- Function: one flange of a hose spool, which guides a 24 mm hydraulic hose as it winds up in two layers.
- Shaft: welded tube, 76 mm outside, as sold. All sizes below are about its axis.
- Barrel: 376 mm outside, 3 mm wall; its end butts on this part and is welded all round.
- Rim: a hoop of 18 mm round bar, 524 mm inside, lies in the same plane and is welded on.
- Hose: the outer layer reaches a radius of 233 mm and pulls with about 0.5 kN.
- Oil pipe: 12 mm, parallel to the shaft at a radius of 135 mm. It must pass through at some spools, and its angle depends on how the spool is turned.
- 24 a year, used outdoors.

Only two zones of this flange need metal all round: at the shaft and under the barrel's end. Outside them, spokes to the hoop are enough.

I cut it in one piece from 5 mm S235. The disc is 390 mm across, which leaves a 7 mm ledge round the barrel for the weld. Eight spokes, 18 mm wide like the hoop's bar, run on to a radius of 262 mm and butt on the hoop's inside. The hoop ties them together, so a hose that leans on one spoke loads its neighbours too. The outer layer ends 29 mm inside the spokes' ends.

The shaft hole is 77.8 mm, since sold tube varies. It is set 0.9 mm off centre because the tube lies against one side of it for welding.

A ring of 24 holes of 14 mm, at the pipe's radius, gives the pipe a way through every 15 degrees.

The part in build123d (millimetres):

```python
"""Reel spider."""

import math
from build123d import *

def along(point, angle, distance):
    """The point that lies a distance from another, at an angle from +x."""
    return (point[0] + distance * math.cos(math.radians(angle)), point[1] + distance * math.sin(math.radians(angle)))


def on_circle(diameter, count, start=0):
    return [along((0, 0), start + 360 * k / count, diameter / 2) for k in range(count)]


TUBE_PLAY = 1.8
TUBE_SHIFT = TUBE_PLAY / 2  # the tube lies against one side of its hole
HOOP_D, HOOP_ROD, SPOKES, SPOKE_WIDTH, REEL_DISC_D, REEL_DISC_T = 560, 18, 8, 18, 390, 5
REEL_DISC_HOLES = on_circle(270, 24)
REEL_TUBE = (76, 8)


def tube_holes(places, diameter, play_side=1):
    with BuildSketch() as sketch, Locations(*[(x, y + play_side * TUBE_SHIFT) for x, y in places]):
        Circle((diameter + TUBE_PLAY) / 2)
    return sketch.sketch


with BuildPart() as piece:
    with BuildSketch():
        Circle(REEL_DISC_D / 2)
        with PolarLocations(HOOP_D / 4, SPOKES):
            Rectangle(HOOP_D / 2, SPOKE_WIDTH)
        Circle(HOOP_D / 2 - HOOP_ROD, mode=Mode.INTERSECT)
    extrude(amount=REEL_DISC_T)
    extrude(tube_holes([(0, 0)], REEL_TUBE[0]), REEL_DISC_T, mode=Mode.SUBTRACT)
    with Locations(*REEL_DISC_HOLES):
        Hole(7)

result = piece.part
```
